At the tip of a welded sheet forearm, a reducer hangs with its output facing down, and it needs a stiff seat. With that seat as zero, the forearm's skins are 1 to 5 mm and 70 to 74 mm up, each with a 126.4 mm hole. The reducer's flange has eight 5.5 mm holes on a 109 mm circle. Above the flange it has a 90 mm pilot 10 mm long, then an 88 mm body that rises past the upper skin. The seat must be square to an axis parallel with the elbow's. It carries 330 N of weight, 60 N m of tilt and 130 N m of peak torque. Production is 60 a year.

The hub ties both skins together and gives the reducer one accurate face. It is turned from S355 tube with stock left on, welded in, and only then faced, bored, drilled and tapped, because welding thin sheet pulls it askew.

It is 126 mm across and 75 mm high. Each end stands 1 mm outside its skin, so the seat can be faced without touching the sheet and there is an edge to weld to.

The bore is 90 mm right through. Its first 10 mm centre the pilot, and the 88 mm body passes the rest with 1 mm of air. One diameter means one boring pass.

The wall is 18 mm thick. Eight M5 threads, 12 mm deep, keep 7 mm of steel toward the bore and 6 mm toward the outside.

CAD program (CadQuery, mm):

```python
"""Wrist hub."""

import math
import cadquery as cq

PITCH = {3: 0.5, 4: 0.7, 5: 0.8, 6: 1, 8: 1.25, 10: 1.5, 12: 1.75, 16: 2, 20: 2.5}
LEAD = 0.8


def circle_of(diameter, count, first=0.0, centre=(0, 0)):
    turns = [math.radians(first + 360 * k / count) for k in range(count)]
    return [(centre[0] + diameter / 2 * math.cos(a), centre[1] + diameter / 2 * math.sin(a)) for a in turns]


WRIST_HUB_D = 126
WRIST_HUB_H = 75
WRIST_PILOT = 90
WRIST_CASE_BOLTS = circle_of(109, 8, 22.5)


def tapped(d, depth):
    """A blind thread, with its core hole two pitches deeper."""
    core, floor = (d - PITCH[d]) / 2, depth + 2 * PITCH[d]
    return (
        cq.Workplane("XZ")
        .polyline([(0, 0), (d / 2, 0), (d / 2, depth), (core, depth), (core, floor), (0, floor + 0.6 * core)])
        .close()
        .revolve(360, (0, 0), (0, 1))
    )


rim, seat = WRIST_HUB_D / 2, WRIST_PILOT / 2
hub = (
    cq.Workplane("XY")
    .circle(rim)
    .circle(seat)
    .extrude(WRIST_HUB_H)
    .faces("<Z")
    .edges(cq.selectors.RadiusNthSelector(0))
    .chamfer(LEAD)
)

thread = tapped(5, 12).val()
hub = hub.cut(cq.Workplane("XY").pushPoints(WRIST_CASE_BOLTS).eachpoint(lambda loc: thread.moved(loc)))

result = hub
```
